A robot's elbow is turned by a 20-tooth pinion of module 2.5, 10 mm wide, whose axis lies 62.5 mm from the elbow's; the gear on the elbow must turn 1.5 times slower and pass 87 N m peak into the forearm's aluminium link. From that link's flat side face, a 25 × 37 × 7 mm bearing lies 5 to 12 mm out and needs its inner ring located, the pinion's teeth lie 13 to 23 mm out, and a cover leaves room up to 26 mm out and 41 mm from the axis. The link offers four M4 threads on a 16 mm circle and four 4 mm dowels on an 18 mm circle, and the shop needs 40 gears a year.

A ratio of 1.5 on a 20-tooth pinion asks for 30 teeth, so the pitch circle is 75 mm and the tip circle 80 mm, just inside the cover. The tooth force is 87 / 0.0375 = 2.3 kN. On a 10 mm face that bends the teeth with about 260 MPa, so I choose 42CrMo4, turned, hobbed and hardened.

Gear and hub are one piece. The 24.96 mm hub slides through the bearing with 0.04 mm of play for retaining compound, and a 28 mm collar locates the inner ring. No press fit loads the balls.

A 59 mm recess leaves a 4 mm web and a rim almost 5 mm thick under the teeth. It saves weight and sinks the screw heads below the gear's face. The four dowels carry the torque: 87 / 0.009 / 4 = 2.4 kN each, or 190 MPa in shear.

CAD program (CadQuery, mm):

```python
"""Elbow gear."""

import functools
import math
import cadquery as cq

CLEARANCE = {2: 2.4, 2.5: 2.9, 3: 3.4, 4: 4.5, 5: 5.5}  # ISO 273 medium
DOWEL_PLAY = 0.05
BOND = 0.02  # the play of a seat that takes retaining compound; a journal has twice as much
LARGE_BEARING = (25, 37, 7)
CLEVIS = 34
MODULE = 2.5
GEAR_TEETH = 30
BACKLASH = 0.05
ELBOW_GEARS = (-57, -47)
GEAR_WEB = 4


def polar(r, degrees):
    return r * math.cos(math.radians(degrees)), r * math.sin(math.radians(degrees))


def ring(d, count, start=0):
    return [polar(d / 2, start + 360 * k / count) for k in range(count)]


def half_tooth(module, teeth, radius):
    """Half the angle that an involute tooth of 20 degrees takes up at that radius."""
    r, angle = module * teeth / 2, math.radians(20)
    roll = math.acos(min(r * math.cos(angle) / radius, 1))
    return math.degrees((math.pi * module / 2 - BACKLASH) / (2 * r) + math.tan(angle) - angle - math.tan(roll) + roll)


def involute(teeth, level):
    """The outline of a spur gear."""
    r, half = MODULE * teeth / 2, functools.partial(half_tooth, MODULE, teeth)
    base, root, tip = r * math.cos(math.radians(20)), r - 1.25 * MODULE, r + MODULE
    radii = [base + (tip - base) * (k / 6) ** 1.5 for k in range(7)]
    pitch = 360 / teeth
    profile = cq.Workplane("XY", origin=(0, 0, level)).moveTo(*polar(base, -half(base)))
    for k in range(teeth):
        mid = 360 * k / teeth
        rising, falling = ([polar(radius, mid + way * half(radius)) for radius in radii] for way in (-1, 1))
        gap = [polar(root, mid + a) for a in (half(base), pitch / 2, pitch - half(base))]
        profile = (
            profile.spline(rising[1:], includeCurrent=True)
            .threePointArc(polar(tip, mid), falling[-1])
            .spline(falling[-2::-1], includeCurrent=True)
            .lineTo(*gap[0])
            .threePointArc(gap[1], gap[2])
        )
        if k < teeth - 1:
            profile = profile.lineTo(*polar(base, mid + pitch - half(base)))
    return profile.close()


lo, hi = -CLEVIS - ELBOW_GEARS[1], -CLEVIS - ELBOW_GEARS[0]
web_top = lo + GEAR_WEB

recess = cq.Workplane("XY", origin=(0, 0, web_top)).circle(59 / 2).extrude(hi - web_top)
hub = (
    cq.Workplane("XY")
    .circle(LARGE_BEARING[0] / 2 - BOND)
    .extrude(lo - 1)
    .union(cq.Workplane("XY", origin=(0, 0, lo - 1)).circle((LARGE_BEARING[0] + 3) / 2).extrude(1))
)

# Clearance holes for the hub's screws, and the dowels' sliding fits between them
screws = cq.Workplane("XY").pushPoints(ring(16, 4, 45)).circle(CLEARANCE[4] / 2).extrude(web_top)
dowels = cq.Workplane("XY").pushPoints(ring(18, 4)).circle((4 + DOWEL_PLAY) / 2).extrude(web_top)

result = involute(GEAR_TEETH, lo).extrude(hi - lo).cut(recess).union(hub).cut(screws).cut(dowels)
```
